The moving handle of a blind rivet tool turns on a 6.92 mm pin between cheeks 19 mm apart and pulls a hardened steel slide rearward with 5.5 kN, for 390 N of hand force 185 mm below the pin. From the pin (x rearward, z up, in mm), the slide's axis is at z = 11; it has side notches with flats 11 apart and shoulders at x = -4.15 and 13.15 when shut, and must move 6.6 forward as the handle opens 34 degrees, to a stop on a 4 mm dowel at (12.5, 2). The handle also carries a return spring's 5 mm cross pin at (5.4, -17.3), three spare M6 x 0.75 nosepieces with 10 mm hexagons, and a soft grip whose room, 120 deep, narrows from 16.8 x 13.6 to 16.1 x 8.3 from its mouth at (44.7, -116.6); 50,000 are needed a year.

A channel folded from 2.5 mm C45 sheet gives two walls that straddle the slide and a back that carries the spares. It is 17 mm wide, which leaves 1 mm to each cheek and 0.5 mm to each of the slide's flats.

The walls end in a fork centred 11.5 mm above the pin. Its pulling face has a 12 mm radius: 1,100 N/mm of wall gives about 1,830 MPa, under first yield near 2,200 MPa at 46 HRC. The returning face carries little, so 5 mm is enough there. Together they span 17 mm in the 17.3 mm notch.

The hollow behind the hub meets the dowel at full opening. Collars are extruded inward at 17.5 mm pitch and make the metal 3.7 mm deep there, because the sheet alone is thin for an M6 thread. The tail tapers with the grip and has three barbs. Cross holes are drilled after folding, so that they line up.

The part in FreeCAD (millimetres):

```python
"""Lever."""

import FreeCAD as App
import Part
from FreeCAD import Vector
from math import acos, atan2, cos, degrees, radians, sin, sqrt

Y = Vector(0, 1, 0)


def polar(r, angle):
    return Vector(r * cos(radians(angle)), 0, r * sin(radians(angle)))


def frame_at(x, z, angle):
    """A frame turned about Y."""
    return App.Placement(Vector(x, 0, z), App.Rotation(Y, angle))


def at(frame, x, z, y=0):
    """A point of a frame."""
    return frame.multVec(Vector(x, y, z))


def way(frame, x, z):
    """A direction of a frame."""
    return at(frame, x, z) - at(frame, 0, 0)


EDGE = 0.5
PIVOT_D = 7
BARBS = (-70, -85, -100)
BARB_H = 0.5
BARB_L = 4
SHEET, LEVER_W, BEND_R = 2.5, 17, 3.75
SIZED_R = BEND_R - 0.25  # the insides of the bends are coined 0.1 deep, which sets the walls square
WEB = frame_at(25.4, -10.5, -11.2)  # along the lever's back
WEB_L, CURVE_R, CURVE, TAIL_L = 76.5, 300, 6, 120


def on_curve(angle):
    """A frame on the curve of the lever's back."""
    return WEB * frame_at(-CURVE_R, -WEB_L, angle) * frame_at(CURVE_R, 0, 0)


TAIL = on_curve(CURVE)  # mouth of the lever grip
TAIL_DEEP = 13.7
TAIL_END_DEEP, CHANNEL_DEEP = 9, 42
HUB_R, NECK_R, SHOULDER_R = 9, 3, 8.7  # the hollow of the shoulder meets the stop pin
FORK, FORK_R, FORK_NOSE_R, FORK_SLOPE, FORK_CORNER = (1, 11.5), 12, 5, 14, 1.5
ELBOW = at(TAIL, -TAIL_DEEP, 0)
HEEL = polar(HUB_R, degrees(atan2(ELBOW.z, ELBOW.x) - acos(HUB_R / ELBOW.Length)))
SPARE_FIRST, SPARE_PITCH = 26.5, 17.5
COLLAR_D, COLLAR_H = 7.6, 3.7  # extruded inward from pierced pilots; their threads carry only the spares
SPARES = [SPARE_FIRST + k * SPARE_PITCH for k in range(3)]
THREAD_D = 6
THREAD_SINK = 7
WIRE = 2.2
COIL = Vector(4, 0, -17.5)
COIL_R = 10
SPRING_PIN_D = 5
SLEEVE_D = 15
PRESS = polar(COIL_R - (WIRE + SLEEVE_D) / 2, 10)
SPRING_PIN = COIL + PRESS  # the legs press the coil against its sleeve


def slab(*parts):
    """A closed outline in the XZ plane, extruded to both sides."""
    face = Part.Face(Part.Wire(list(parts)))
    return face.translated(Y * -LEVER_W).extrude(Y * (2 * LEVER_W))


def cross_edges(shape):
    """The edges of a slab that run along Y."""
    return [e for e in shape.Edges if abs(e.CenterOfMass.y) < 1e-4]


def barbs(frame, top, end):
    """Saw teeth on a handle's front edge, which runs from top to end, each (x, z) in its grip's frame."""
    teeth = []
    for z in BARBS:
        x = top[0] + (end[0] - top[0]) * z / end[1]
        points = [at(frame, x + dx, z + dz) for dx, dz in ((1, 0), (-BARB_H, 0), (EDGE, -BARB_L), (1, -BARB_L))]
        teeth.append(slab(Part.makePolygon(points + points[:1])))
    return teeth


def lever_form(inset=0, bend_r=BEND_R):
    """The outside of the lever's channel, or with an inset its inside."""
    half = LEVER_W / 2 - inset
    r = bend_r + SHEET - inset
    x, y = -inset - r, half - r  # centre of a bend
    m = r * sqrt(0.5)

    def point(px, py):
        return at(WEB, px, CHANNEL_DEEP, py)

    back = Part.Wire([
        Part.makeLine(at(WEB, 0, CHANNEL_DEEP), at(WEB, 0, -WEB_L)),
        Part.Arc(at(WEB, 0, -WEB_L), at(on_curve(CURVE / 2), 0, 0), at(TAIL, 0, 0)).toShape(),
        Part.makeLine(at(TAIL, 0, 0), at(TAIL, 0, -TAIL_L - 10)),
    ])
    profile = Part.Wire([
        Part.makeLine(point(-CHANNEL_DEEP, half), point(x, half)),
        Part.Arc(point(x, half), point(x + m, y + m), point(-inset, y)).toShape(),
        Part.makeLine(point(-inset, y), point(-inset, -y)),
        Part.Arc(point(-inset, -y), point(x + m, -y - m), point(x, -half)).toShape(),
        Part.makeLine(point(x, -half), point(-CHANNEL_DEEP, -half)),
        Part.makeLine(point(-CHANNEL_DEEP, -half), point(-CHANNEL_DEEP, half)),
    ])
    return back.makePipeShell([profile], True, False)


def lever_outline():
    """The lever's walls from the side: fork, hub, shoulder and arm."""
    corner = at(WEB, (HUB_R - at(WEB, 0, 0).x) / way(WEB, 1, 0).x, 0)
    teeth = barbs(TAIL, (-TAIL_DEEP, 0), (-TAIL_END_DEEP, -TAIL_L))

    frame = frame_at(FORK[0], FORK[1], FORK_SLOPE)
    root = at(frame, 0, -FORK_R)
    nose_start, nose_end = at(frame, 0, -FORK_NOSE_R), at(frame, 0, FORK_NOSE_R)
    tip = at(frame, sqrt(FORK_R**2 - FORK_NOSE_R**2), FORK_NOSE_R)
    fork = slab(
        Part.makeLine(root, nose_start),
        Part.Arc(nose_start, at(frame, -FORK_NOSE_R, 0), nose_end).toShape(),
        Part.makeLine(nose_end, tip),
        Part.Arc(tip, at(frame, FORK_R, 0), root).toShape(),
    )
    fork = fork.makeFillet(FORK_CORNER, [max(cross_edges(fork), key=lambda e: e.CenterOfMass.x)])

    hub_top = Vector(0, 0, HUB_R)
    body = slab(
        Part.Arc(hub_top, Vector(-HUB_R, 0, 0), HEEL).toShape(),
        Part.makePolygon([
            HEEL,
            ELBOW,
            at(TAIL, -TAIL_END_DEEP, -TAIL_L),
            at(TAIL, 1, -TAIL_L),
            at(WEB, 1, -WEB_L),
            at(WEB, 1, 0),
            corner,
            Vector(HUB_R, 0, FORK[1]),
            hub_top,
        ]),
    )
    body = body.fuse(fork).removeSplitter()
    body = body.makeFillet(NECK_R, [e for e in cross_edges(body) if 1 < e.CenterOfMass.z < HUB_R])
    shoulder = min(cross_edges(body), key=lambda e: (e.CenterOfMass - corner).Length)
    body = body.makeFillet(SHOULDER_R, [shoulder])
    return body.multiFuse(teeth)


outside, inside, outline = lever_form(), lever_form(SHEET, SIZED_R), lever_outline()
pins = [
    Part.makeCylinder(d / 2, 2 * LEVER_W, centre - Y * LEVER_W, Y)
    for d, centre in ((PIVOT_D, Vector(0, 0, 0)), (SPRING_PIN_D, SPRING_PIN))
]
inward = way(WEB, -1, 0)
collars = [
    Part.makeCylinder(COLLAR_D / 2, COLLAR_H - SHEET / 2, at(WEB, -SHEET / 2, -s), inward) for s in SPARES
]
threads = [Part.makeCylinder(THREAD_D / 2, BEND_R + SHEET, at(WEB, 0, -s), inward) for s in SPARES]
sinks = [Part.makeCone(THREAD_SINK / 2, 0, THREAD_SINK / 2, at(WEB, 0, -s), inward) for s in SPARES]

lever = outside.cut(inside).common(outline)
for pin in pins:
    lever = lever.cut(pin)
lever = lever.multiFuse(collars)
for tool in threads + sinks:
    lever = lever.cut(tool)

result = lever.removeSplitter()
Part.show(result)
```
